On each arm of a spraying drone, a 350 g motor controller lies along the top of a carbon tube. Its outer end is already screwed down. This part holds the inner end.

Measured from the tube's axis:
- the tube is 50 mm in diameter and must not be drilled;
- the controller has a lug on each side, 24 mm long along the tube, with an M4 thread 36 mm out and its underside 18 mm up;
- the screws come from below.

Allow for shaking at 20 times the controller's weight, about 70 N, all on this end. The tube's surface must not be cut by a sharp edge line. The place is wet with spray. Quantity: 1,600 a year.

Since the tube can't be drilled, the part wraps under it and pulls the controller down on top. A strip of 5052-H32, 2 mm thick and 24 mm wide, does this. It is cut by laser, rolled to the tube's 25 mm radius, and its two ears are bent outward. That needs no special tool, and this alloy bends without cracking.

The ears' upper faces stand 17 mm above the axis, 1 mm short of the lugs. The screws close that gap and so draw the strap tight; ears that touched first would leave it loose. Each ear reaches 43 mm out, past the hole at 36 mm.

Half of 70 N acts some 10 mm from the strap's side, so 350 N mm on a section modulus of 24 x 2² / 6 = 16 mm³ adds 22 MPa to the stress of tightening. The width matches the lug and spreads the grip on the carbon. Tumbling rounds the edges before anodising.

The model, in build123d:

```python
"""Controller strap."""

from collections import namedtuple
from build123d import *

CLEAR = {2.5: 2.9, 3: 3.4, 4: 4.5, 5: 5.5, 6: 6.6, 8: 9}
PITCH = {2.5: 0.45, 3: 0.5, 4: 0.7, 5: 0.8, 6: 1, 8: 1.25}
TUBE_D = 50
ESC_LUG_Y = 36
STRAP_W = 24
STRAP_T = 2
STRAP_EAR_Z = 17
STRAP_EAR_Y = 43
Z = Vector(0, 0, 1)
UP = (Align.CENTER, Align.CENTER, Align.MIN)
BOTH = (-1, 1)
Bore = namedtuple("Bore", "at along d depth kind past", defaults=("plain", 0))


def facing(at, way):
    """A place whose z points along way."""
    return Plane(origin=at, z_dir=way).location


def rod(at, along, d, length, mode=Mode.ADD):
    with Locations(facing(at, along)):
        Cylinder(d / 2, length, align=UP, mode=mode)


def drill(bores):
    for b in bores:
        rod(b.at, b.along, b.d, b.depth, Mode.SUBTRACT)
        if b.past:
            rod(b.at, b.along, b.d - PITCH[b.d], b.depth + b.past, Mode.SUBTRACT)


r, t, top = TUBE_D / 2, STRAP_T, STRAP_EAR_Z
with BuildPart() as part:
    with BuildSketch(Plane.YZ) as section:
        Circle(r + t)
        split(bisect_by=Plane.XZ, keep=Keep.TOP)
        Rectangle(2 * (r + t), top, align=(Align.CENTER, Align.MIN))
        with Locations((0, top - t / 2)):
            Rectangle(2 * STRAP_EAR_Y, t)
        Circle(r, mode=Mode.SUBTRACT)
        Rectangle(2 * r, top, align=(Align.CENTER, Align.MIN), mode=Mode.SUBTRACT)
        fillet([v for v in section.vertices() if abs(abs(v.X) - r) < 0.01 and v.Y > 1], 2 * t)
        fillet([v for v in section.vertices() if abs(abs(v.X) - r - t) < 0.01 and 1 < v.Y < top - 1], t)
    extrude(amount=STRAP_W / 2, both=True)
    drill([Bore((0, s * ESC_LUG_Y, top), -Z, CLEAR[4], t) for s in BOTH])

result = part.part
```
